A pool robot's pump propeller needs a close ring round it, or water leaks back past the blade tips. One at each end of the motor, 40,000 a year.

Datum: the tops of two mounting bosses on the motor housing, and the shaft's axis.
- The bosses lie 25 mm either side of the shaft, with holes for 3.5 mm screws.
- Between them a round boss, 24.4 mm across, rises to +2.5 mm and is true to the shaft.
- The housing's end face lies at −10.2 mm.
- The propeller is 62 mm across and turns at 3,000 rpm between +10 and +27 mm.
- The outlet duct, 70 mm bore, starts at +29 mm.
- From the datum outward, nothing else comes within 38 mm of the shaft.

Water, 5 l/s, arrives from all sides between housing and propeller, and leaves through the duct. Chlorinated, up to 35 °C.

The ring covers the blades from +9 to +28.6 mm, just short of the duct. Its bore is about 63.8 mm, which leaves 0.9 mm at the blade tips: little leakage, yet room for the scatter of two mouldings and a shaft.

Water has to turn inward to reach the blades, so the ring's edge has a lip rounded to 2.5 mm. Only two legs, 10 mm wide at the foot, interrupt the way in. With 19 mm between housing and ring, the opening is about 3,400 mm², more than the 2,700 mm² that the blades sweep.

Each leg ends in a foot 2.8 mm thick with a 4 mm screw hole. The feet's hollow inner ends fit the round boss with 0.2 mm of play and centre the ring.

Glass-filled PP keeps the ring round and stiff in water. It is moulded without slides: the core comes up beside the feet and shuts on the cavity under the ring.

CAD program (CadQuery, mm):

```python
"""Propeller shroud.

Z runs outward along the shaft from the middle of the motor housing, so the brief's datum, the tops of the mounting bosses, lies at Z = 75.
"""

import math
import cadquery as cq

DRAFT = 0.6  # on the ring's outside and bore
CLEAR = 4
INTAKE_Y = 104
STUB_Z = 85
SEAL_BOSS_R = 12.2
PROP_R = 31
SHROUD_BORE, SHROUD_R, SHROUD_LEG_W, SHROUD_FOOT_T, SHROUD_FOOT_Z, SHROUD_SCREW_X = PROP_R + 0.9, 35.2, 10, 2.8, 75, 25
SHROUD_MOUTH_Z, SHROUD_LIP = STUB_Z - 1, 2.5


def tan(degrees):
    return math.tan(math.radians(degrees))


def shroud_windows():
    """Where the water comes in between the shroud's two legs, over a rounded lip."""
    top, bore = SHROUD_MOUTH_Z + SHROUD_LIP - 0.6, SHROUD_BORE - 0.2
    mouth = (
        cq.Workplane("XZ")
        .moveTo(0, SHROUD_FOOT_Z)
        .lineTo(80, SHROUD_FOOT_Z)
        .lineTo(80, SHROUD_MOUTH_Z)
        .lineTo(bore + SHROUD_LIP, SHROUD_MOUTH_Z)
        .tangentArcPoint((bore, SHROUD_MOUTH_Z + SHROUD_LIP), relative=False)
        .lineTo(bore, INTAKE_Y)
        .lineTo(0, INTAKE_Y)
        .close()
        .revolve(360, (0, 0, 0), (0, 1, 0))
    )
    sides = cq.Workplane("YZ")
    for side in (-1, 1):
        sides = sides.polyline([
            (side * SHROUD_LEG_W / 2, SHROUD_FOOT_Z),
            (side * (SHROUD_LEG_W / 2 + 2.4), top),
            (side * 90, top),
            (side * 90, SHROUD_FOOT_Z),
        ]).close()
    return mouth.intersect(sides.extrude(90, both=True))


def make_propeller_shroud():
    """The ring that a propeller runs in. Its two feet are screwed to the motor's housing, and centre on the seal's boss."""
    foot, end, hub = SHROUD_FOOT_Z, INTAKE_Y - 0.4, SEAL_BOSS_R + 0.2
    lean = (end - foot) * tan(DRAFT)
    return (
        cq.Workplane("XZ")
        .polyline([
            (hub + 0.4, foot),
            (SHROUD_R + lean, foot),
            (SHROUD_R, end),
            (SHROUD_BORE + lean / 2, end),
            (SHROUD_BORE - lean / 2, foot + SHROUD_FOOT_T),
            (hub, foot + SHROUD_FOOT_T),
            (hub, foot + 0.4),
        ])
        .close()
        .revolve(360, (0, 0, 0), (0, 1, 0))
        # the corner between the bore and the feet
        .edges(cq.selectors.RadiusNthSelector(2))
        .fillet(1)
        .cut(shroud_windows())
        .copyWorkplane(cq.Workplane("XY", origin=(0, 0, foot + SHROUD_FOOT_T)))
        .pushPoints([(-SHROUD_SCREW_X, 0), (SHROUD_SCREW_X, 0)])
        .hole(CLEAR, 4)
    )


result = make_propeller_shroud()
```
